- Lets a power supply be taken out of an instrument from the front, though its own threads are in its back. Datum: the supply's centre, seen from the front.
- Supply: 225 x 124 mm, 0.85 kg, back upright; M4 threads 6 deep on 150 x 50.
- Wall behind: M4 nuts at (-44, 69), (28, 69) and (-119.5, 0), and 10 mm holes behind the supply's threads.
- Cable bushes, 25 mm across, stand out of the wall at height 81, at -84, -4, 60 and 98.
- A circuit board begins 128 mm left of the centre.
- Dry and indoors; it moves only for service.
- 300 wanted each year.

The supply's threads face the wall, so its screws must go in before it reaches its place. A flat plate takes them on the bench, and three ears then carry the plate's own screws where a driver can reach them.

The plate has the supply's outline, 225 x 124 mm. Each ear puts its hole 7 mm beyond the case, so the screw's head and the key clear it. The two upper ears are 14 mm wide and pass between the cable bushes. The left ear ends 1.5 mm before the circuit board.

Three screws are enough for 0.85 kg. The heads of the supply's screws sink into the wall's 10 mm holes, so the plate needs no bends or spacers.

Galvanised DX51D at 1.52 mm leaves a 6 mm screw about 4.5 mm of thread in the supply. It is cut by laser and needs no further work.

CAD program (build123d, mm):

```python
"""Supply carrier. The supply's centre, the brief's datum, lies at y = 120, z = 100; seen from the front, y runs to the right and z up. The plate's back lies on the wall at x = 0, and +X points to the front."""

from build123d import *

DOWN = (Align.CENTER, Align.CENTER, Align.MAX)
WAYS = {"+X": (1, 0, 0), "-X": (-1, 0, 0), "+Y": (0, 1, 0), "-Y": (0, -1, 0), "+Z": (0, 0, 1), "-Z": (0, 0, -1)}
CLEAR = {3: 3.4, 4: 4.5, 5: 5.5, 6: 6.6}  # clearance holes by thread


def grid(du, dv, nu=2, nv=2):
    return [((i - (nu - 1) / 2) * du, (j - (nv - 1) / 2) * dv) for i in range(nu) for j in range(nv)]


def around(centre, points):
    return [(centre[0] + u, centre[1] + v) for u, v in points]


SHEET = 1.52
SUPPLY, SUPPLY_AT, SUPPLY_SCREWS = (225, 124, 35), (120, 100), grid(150, 50)
CARRIER_SCREWS = [(76, 169), (148, 169), (0.5, 100)]  # the supply comes out on its carrier, to the front


def seats(way, level, points):
    """Places on a face that looks this way; each point gives the two other coordinates, in the order x, y, z."""
    axis = "XYZ".index(way[1])
    return [Plane((*p[:axis], level, *p[axis:]), x_dir=(0, 1, 0) if axis == 0 else (1, 0, 0), z_dir=WAYS[way]).location for p in points]


def holes(way, level, points, d, depth, counterbore=None, sink=None):
    """Holes into the face that looks this way; counterbore: (diameter, depth); sink: the mouth of a 90 degree countersink or lead-in."""
    with Locations(*seats(way, level, points)):
        Cylinder(d / 2, depth, align=DOWN, mode=Mode.SUBTRACT)
        if counterbore:
            Cylinder(counterbore[0] / 2, counterbore[1], align=DOWN, mode=Mode.SUBTRACT)
        if sink:
            Cone(d / 2, sink / 2, (sink - d) / 2, align=DOWN, mode=Mode.SUBTRACT)


def rounded(corners, radii):
    """A sketch through the corners; radii: one for all, or one for each (0 leaves it sharp)."""
    with BuildSketch() as sketch:
        with BuildLine():
            Polyline(*corners, close=True)
        make_face()
        for corner, r in zip(corners, radii if isinstance(radii, (list, tuple)) else [radii] * len(corners)):
            if r:
                fillet(sketch.vertices().sort_by_distance(corner)[0], r)
    return sketch.sketch


def prism(sketch, axis, start, end, mode=Mode.ADD):
    """Extrudes a sketch along an axis from start to end; the sketch lies in the two other coordinates."""
    plane = {"X": Plane.YZ.offset(start), "Y": Plane.XZ.offset(-start), "Z": Plane.XY.offset(start)}[axis]
    extrude(plane * sketch, amount=end - start, dir=WAYS["+" + axis], mode=mode)


def oblong(u, v, r=0):
    """A rectangle from u[0] to u[1] and from v[0] to v[1], with corners of radius r."""
    return rounded([(u[0], v[0]), (u[1], v[0]), (u[1], v[1]), (u[0], v[1])], r)


def centred(size, r=0, at=(0, 0)):
    return oblong((at[0] - size[0] / 2, at[0] + size[0] / 2), (at[1] - size[1] / 2, at[1] + size[1] / 2), r)


SUPPLY_HOLES = around(SUPPLY_AT, SUPPLY_SCREWS)

with BuildPart() as carrier:
    prism(centred(SUPPLY[:2], 5, SUPPLY_AT), "X", 0, SHEET)
    for y, z in CARRIER_SCREWS:  # ears
        prism(oblong((y - 7, max(y + 7, SUPPLY_AT[0] - 100)), (min(z - 7, SUPPLY_AT[1] + 50), z + 7), 5), "X", 0, SHEET)
    holes("-X", 0, SUPPLY_HOLES + CARRIER_SCREWS, CLEAR[4], SHEET)

result = carrier.part
```
